The front plate of a gripper, which carries the fixed tips that the panel is pressed against. Datum: the head's front face, with y across from the middle and z up from the cylinder axis.

- Head: 55 mm square, in two halves that the plate must tie together. An arm slot 29 mm wide is open up to z 12.5. M4 threads at y ±23, z 0 and at y ±20.5, z −20. One 4 mm dowel in each half, at y ±21, z −10, stands out 4 mm.
- Two fixed tips at y ±17, z 19: M8 shanks that reach 12 mm in. Their collars seat 15 mm ahead of the head. Each pushes back with 700 N. Users also want a place for a single tip in the middle.
- Release plunger: 5.95 mm, slides at y 0, z −20.
- An arm passes below z −29.5, and rises to −28.5 right at the head's face.
- Weld spatter. 600 a year.

Only the tips need depth, so the plate is stepped: 15 mm thick at the top as a ledge, and 7 mm below z 8.5 to save mass. It is milled from C45 flat bar and blackened.

The tips sit at z 19, above the arm's slot, so their 700 N each go straight back into solid steel and hardly bend the plate. Three M8 threads run through the ledge, the middle one for a single tip. The shanks end 3 mm short of the head.

The 7 mm part takes four countersunk M4 screws and leaves 3.9 mm of metal under their cones. The cones' 9.5 mm mouths run off the plate's edge, by 0.75 mm at the sides and 0.15 mm at the lower corners, and alone would leave thin, sharp edges there. So a 6 mm cutter runs out from each mouth through the plate's edge, 1.55 mm deep. The metal beside and under these notches ends square and is at least 0.2 mm thick. The seats stay whole up to 7.6 mm wide and hold. Two blind dowel holes, 4.03 mm wide and 4.5 mm deep, locate the plate and stop the head's halves from spreading. A plain 6 mm hole guides the plunger. The lower edge is at z −27.5, 2 mm clear of the arm and about 1 mm at the head's face.

The model, in CadQuery:

```python
"""Nose plate."""

from math import atan2, degrees, hypot, radians, tan
import cadquery as cq

SQUARE = 55  # section of the head
HALF = SQUARE / 2
LEAD = 0.5  # lead-in of bores and spigots
SMALL_LEAD = 0.3
RUN_FIT = 0.03  # clearance of running fits
DOWEL_D = 4
DOWEL_ROOM = 4.5
CLEARANCE = {4: 4.5, 5: 5.5, 6: 6.6, 8: 8.2}
SINK = {4: 9.5, 5: 11.7}  # countersinks for ISO 10642
DRILL_POINT = 140
REAM_STOCK, REAM_RUN_ON = 0.2, 0.7
NOSE_W, NOSE_CHAMFER, NOSE_T = 54, 7.5, 7
LEDGE_T, LEDGE_Z, LEDGE_R, NOSE_EDGE = 15, 8.5, 2.3, 0.5
NOSE_DOWEL_Y, NOSE_DOWEL_Z = 21, -10  # one in each head half: the nose plate ties the halves
NOSE_SCREWS = [(23, 0), (20.5, -20)]
NOSE_RECESS = 0.6
NOTCH_W, NOTCH_DEPTH = 6, 1.55  # from each screw's mouth out through the edge, where the mouth would leave it thin and sharp
NOTCH_RUNS = [(4, 0), (4, -4)]  # half of each notch's way out, in y and z
PLUNGER_Z = -20
PLUNGER_D = 6
TIP_PITCH, TIP_Z = 34, 19


def round_cut(places, *corners):
    """Cutters for round holes along -Z at the given places, from the (diameter, depth) corners of their wall."""
    wall = [(0, 0), *[(d / 2, -depth) for d, depth in corners]]
    if wall[-1][0]:
        wall.append((0, wall[-1][1]))
    cutter = cq.Workplane("XZ").polyline(wall).close().revolve(360, (0, 0, 0), (0, 1, 0)).val()
    return places.eachpoint(lambda place: cutter.moved(place), True)


def point_of(d):
    return d / 2 / tan(radians(DRILL_POINT / 2))


def through_hole(places, d, depth, lead=LEAD):
    return round_cut(places, (d + 2 * lead, 0), (d, lead), (d, depth))


def reamed_hole(places, d, depth, lead=SMALL_LEAD):
    core, floor = round(d - REAM_STOCK, 1), depth + REAM_RUN_ON
    return round_cut(places, (d + 2 * lead, 0), (d, lead), (d, depth), (core, depth), (core, floor), (0, floor + point_of(core)))


def countersunk_hole(places, d, depth, recess):
    return round_cut(
        places,
        (SINK[d], 0),
        (SINK[d], recess),
        (CLEARANCE[d], recess + (SINK[d] - CLEARANCE[d]) / 2),
        (CLEARANCE[d], depth),
    )


NOSE_DOWELS = [(side * NOSE_DOWEL_Y, NOSE_DOWEL_Z) for side in (-1, 1)]
NOSE_HOLES = [(side * y, z) for side in (-1, 1) for y, z in NOSE_SCREWS]
TIP_YS = (-TIP_PITCH / 2, TIP_PITCH / 2)

rear = cq.Workplane("ZY")  # local x is z, local y is y
front = cq.Workplane("YZ", origin=(NOSE_T, 0, 0))
ledge = cq.Workplane("YZ", origin=(LEDGE_T, 0, 0))

room = (
    cq.Workplane("XY")
    .box(SQUARE, 2 * (HALF + 1), SQUARE, centered=(False, True, False))
    .edges("|Y")
    .fillet(LEDGE_R)
    .translate((NOSE_T, 0, LEDGE_Z - SQUARE))
)
part = (
    cq.Workplane("YZ")
    .rect(NOSE_W, SQUARE)
    .extrude(LEDGE_T)
    .edges("|X")
    .chamfer(NOSE_CHAMFER)
    .cut(room)
    .faces("<X or >X")
    .edges()
    .chamfer(NOSE_EDGE)
)
part = part.cut(reamed_hole(rear.pushPoints([(z, y) for y, z in NOSE_DOWELS]), DOWEL_D + RUN_FIT, DOWEL_ROOM))
part = part.cut(countersunk_hole(front.pushPoints(NOSE_HOLES), 4, NOSE_T, NOSE_RECESS))
for side in (-1, 1):
    for (y, z), (run, rise) in zip(NOSE_SCREWS, NOTCH_RUNS):
        notch = (
            front.pushPoints([(side * (y + run), z + rise)])
            .slot2D(2 * hypot(run, rise) + NOTCH_W, NOTCH_W, degrees(atan2(rise, side * run)))
            .extrude(-NOTCH_DEPTH)
        )
        part = part.cut(notch)
part = part.cut(through_hole(front.pushPoints([(0, PLUNGER_Z)]), PLUNGER_D, NOSE_T, SMALL_LEAD))
part = part.cut(through_hole(ledge.pushPoints([(y, TIP_Z) for y in (0, *TIP_YS)]), 8, LEDGE_T))  # the middle hole is for a single tip

result = part
```
